- Cushion between a glass panel's end and the gripper shoe that holds it.
- Sits on the floor of a nylon pocket, 26 mm wide and 12 mm high.
- The panel is 9 mm thick. With the gripper shut, its end stands 7 mm from the pocket's floor.
- Two pads share one jaw. The jaw pushes with 220 N and must still reach its fixed stop.
- Wanted: a steady pressure of about 60 N on each pad, so the panel doesn't rattle.
- Opens and shuts with every panel, round the clock; indoor air.
- No marks on the glass.
- 1,200 a year.

The 7 mm gap is fixed, so pressure comes from making the pad thicker than the gap. At 8 mm it is squeezed by 1 mm, or an eighth.

Hardness settles the force. Rubber of 40 Shore A has a stiffness of about 2 MPa here: 2 × 1/8 × 25 × 9 mm² gives roughly 60 N. At 70 Shore A it would be about 155 N, or 310 N for two pads, and the jaw's 220 N couldn't reach its stop. The real force is to be tested, since rubber varies.

The pad is a plain block, 25 × 11 mm, which leaves 0.5 mm all round in the pocket for the rubber to bulge. It is cut from 8 mm NBR sheet and bonded to the pocket's floor. The usual black NBR is filled with carbon black and can smear the glass, so the sheet is a light-coloured, non-marking grade, also of 40 Shore A. With no holes or lips, it can go in either way round.

CAD program (build123d, mm):

```python
"""Shoe pad."""

from build123d import *

LEAD_IN = 0.8
PITCH = {3: 0.5, 4: 0.7, 5: 0.8, 6: 1, 8: 1.25, 10: 1.5, 12: 1.75, 16: 2, 20: 2.5, 25: 1.5, 40: 1.5}  # M25 and M40 are cable glands
CLEAR = {3: 3.4, 4: 4.5, 5: 5.5, 6: 6.6, 8: 9, 10: 11, 12: 13.5, 16: 17.5, 20: 22}
UP = (Align.CENTER, Align.CENTER, Align.MIN)
STROKE = 50
JAW_X = 575
WORK, PAD_T, PAD_SQUEEZE = (1134, 576, 9), 8, 1  # with both jaws on their inner stops the panel squeezes each pad (40 Shore A) by so much, about 125 N a jaw
SHOE = (36, 28, 32)
SHOE_WALL = 6
SHOE_MOUTH = (WORK[0] / 2 - PAD_SQUEEZE + PAD_T - (JAW_X - STROKE / 2), WORK[2] + 3)
SHOE_PAD = (SHOE[2] - SHOE_WALL - 1, SHOE_MOUTH[1] - 1, PAD_T)


def turned(profile, at=Pos(), mode=Mode.ADD):
    """Revolves a profile of (radius, z) about the z of a place."""
    plane = Plane(at * Plane.XZ.location)
    with BuildSketch(plane) as half:
        Polygon(*profile, align=None)
    revolve(half.sketch.faces(), Axis(plane.origin, plane.y_dir), mode=mode)


def sleeve(bore, outside, z0, z1, at=Pos(), mode=Mode.ADD):
    turned([(bore / 2, z0), (outside / 2, z0), (outside / 2, z1), (bore / 2, z1)], at, mode)


TROUGH_R = 11


def machine(cuts):
    for cut in cuts:
        with BuildPart(mode=Mode.PRIVATE) as tool:
            if cut.kind == "face":
                Box(*cut.size, cut.depth, align=UP)
            elif cut.kind in ("spot", "sink"):
                Cylinder(cut.size / 2, cut.depth, align=UP)
            elif cut.kind == "slot":
                with BuildSketch():
                    SlotCenterToCenter(*cut.size)
                extrude(amount=-cut.depth)
            elif cut.kind == "trough":
                with BuildSketch():
                    RectangleRounded(*cut.size, TROUGH_R)
                extrude(amount=-cut.depth)
            elif cut.kind == "back face":
                sleeve(cut.cored, cut.size, 0, cut.depth)
            elif cut.kind == "seat":
                r = cut.size / 2
                turned([(0, 0), (r + LEAD_IN, 0), (r, -LEAD_IN), (r, -cut.depth), (0, -cut.depth)])
            else:
                r, (core, end) = cut.size / 2, drilled(cut)
                step = [(r, -cut.depth), (core / 2, -cut.depth)] if core < cut.size else []
                if cut.kind == "countersink":
                    r = sunk_head(cut.size)[0] / 2
                    step = [(core / 2, core / 2 - r)]
                turned([(0, 0), (r, 0), *step, (core / 2, -end), (0, -end - 0.3 * core)])
        add([at * tool.part for at in cut.places], mode=Mode.SUBTRACT)


def drilled(cut):
    """Diameter and depth of the drill that makes a hole, or that goes before its tap or reamer."""
    if cut.kind == "tap":
        return cut.size - PITCH[cut.size], cut.depth + 3 * PITCH[cut.size]
    if cut.kind == "countersink":
        return CLEAR[cut.size], cut.depth
    return (cut.size - (0.25 if cut.size > 13 else 0.15), cut.depth + 2) if cut.kind == "ream" else (cut.size, cut.depth)


def plain_blank(length, width):
    with BuildSketch() as blank:
        Rectangle(length, width)
    return blank.sketch


def sunk_head(m):
    """Diameter and height of an ISO 10642 head."""
    return 2.24 * m, 0.62 * m


outline = plain_blank(*SHOE_PAD[:2])
thickness = SHOE_PAD[2]  # light-coloured, non-marking NBR sheet, 40 Shore A: carbon black can smear the glass
cuts = ()

with BuildPart() as plate:
    extrude(outline, thickness, dir=(0, 0, 1))
    machine(cuts)

result = plate.part
```
